A wheel with a motor inside turns on this fixed axle; we build 1,600 a year. Positions run along the axle from the tyre's middle, outward positive, in mm.

- Ball bearings 17 × 35 × 10 at -27 to -17 and at 28 to 38. The inner one is pressed on. The outer one must slide on, with 0.2 of end float.
- Shaft seal, 17 bore, -35 to -28.
- Motor stator, 20 bore, -1 to 19, with a 6 × 6 × 14 parallel key centred at 9 and a DIN 471 circlip outside it. Peak torque is 18 Nm.
- Carrier, -81 to -39: a slot 17.06 wide with a flat roof, closed by a plate 14 below that roof.

Three leads of 2.9 mm and one of 2.4 must get from the space between inner bearing and stator to the inboard end, without passing a bearing. The tyre carries up to 330 N.

Everything sits on round seats about one axis, so the axle is turned, from 42CrMo4.

The diameters step so that each part goes on from its own end. A 22 mm collar from -17 to -1 stops the inner bearing on one side and the stator on the other. Outboard, the 20 mm stator seat ends at 27.8, which leaves the 0.2 mm of float, and the last journal is 16.99 mm so that the bearing slides.

Two flats, 14 mm apart, fill the carrier's slot from roof to plate and hold the torque without relying on friction. The key sees 18,000 / 10 = 1,800 N.

The leads enter by a 9 × 15 mm slot in the collar, the thickest place, and leave through a 10 mm bore that stops there. The outboard end stays solid.

At the carrier's face 330 N × 39 mm gives 12.9 Nm, about 36 MPa on the flatted, bored section.

The part in OpenSCAD (millimetres):

```openscad
// Axle.

$fn = 96;

BEARING = [17, 35, 10, 22.8];  // 6003-2RS: bore, outside, width, inner ring
BEARING_Z = [-27, 28];
FLOATING_JOURNAL = BEARING[0] - 0.01;  // g6: the outboard inner ring stands still under its load, and slides on the axle
AXLE_END = -85;
AXLE_FLAT_END = -39;
AXLE_FLATS = 14;
AXLE_BORE = 10;
COLLAR_D = 22;
SEAT_D = 20;  // stator's seat with its DIN 6885 key
SEAT_Z = -1;
STATOR_FACE = 19;
KEY = [6, 14];
KEY_AT = 9;
CIRCLIP_GROOVE = [19, 1.3];  // DIN 471
CIRCLIP_Z = STATOR_FACE + 0.1;
SHOULDER_Z = BEARING_Z[1] - 0.2;  // end float, so that the hub's screws don't load the bearings
CABLE_SLOT = [9, 15, -9];  // width, length, middle

HUB_SEAT_END = BEARING_Z[1] + BEARING[2];
COVER_FACE = BEARING_Z[0] + BEARING[2];
AXLE_BORE_END = CABLE_SLOT[2];
DRILL_POINT = 1.8;
KEYWAY_W = KEY[0] - 0.03;  // DIN 6885, P9
KEYWAY_DEPTH = 3.5;
eps = 0.01;


module ring(bore, outside, width) {
    difference() {
        cylinder(d = outside, h = width);
        translate([0, 0, -eps]) cylinder(d = bore, h = width + 2 * eps);
    }
}

// A slot along z, cut from x = 0 towards -x.
module slot(length, width, depth) {
    translate([-depth, 0, 0])
        rotate([90, 0, 90])
            linear_extrude(depth)
                hull()
                    for (side = [1, -1])
                        translate([0, side * (length - width) / 2]) circle(d = width);
}

module axle() {
    r = BEARING[0] / 2;
    tip = FLOATING_JOURNAL / 2;
    start = COVER_FACE;

    difference() {
        rotate_extrude()
            polygon([
                [AXLE_BORE / 2, AXLE_END],
                [r - 1, AXLE_END],
                [r, AXLE_END + 1],
                [r, start],
                [COLLAR_D / 2, start],
                [COLLAR_D / 2, SEAT_Z],
                [SEAT_D / 2, SEAT_Z],
                [SEAT_D / 2, SHOULDER_Z - 0.5],
                [SEAT_D / 2 - 0.5, SHOULDER_Z],
                [tip, SHOULDER_Z],
                [tip, HUB_SEAT_END - 0.5],
                [tip - 0.5, HUB_SEAT_END],
                [0, HUB_SEAT_END],
                [0, AXLE_BORE_END + DRILL_POINT],
                [AXLE_BORE / 2, AXLE_BORE_END]
            ]);

        // circlip groove
        translate([0, 0, CIRCLIP_Z])
            ring(CIRCLIP_GROOVE[0], COLLAR_D, CIRCLIP_GROOVE[1]);

        // flats
        for (side = [1, -1])
            translate([side * (AXLE_FLATS / 2 + 5), 0, AXLE_FLAT_END - 30])
                cube([10, 30, 60], center = true);

        // keyway
        translate([KEYWAY_DEPTH - SEAT_D / 2, 0, KEY_AT])
            slot(KEY[1], KEYWAY_W, 10);

        // cable slot, into the bore
        translate([0, 0, CABLE_SLOT[2]])
            slot(CABLE_SLOT[1], CABLE_SLOT[0], COLLAR_D);
    }
}

axle();
```
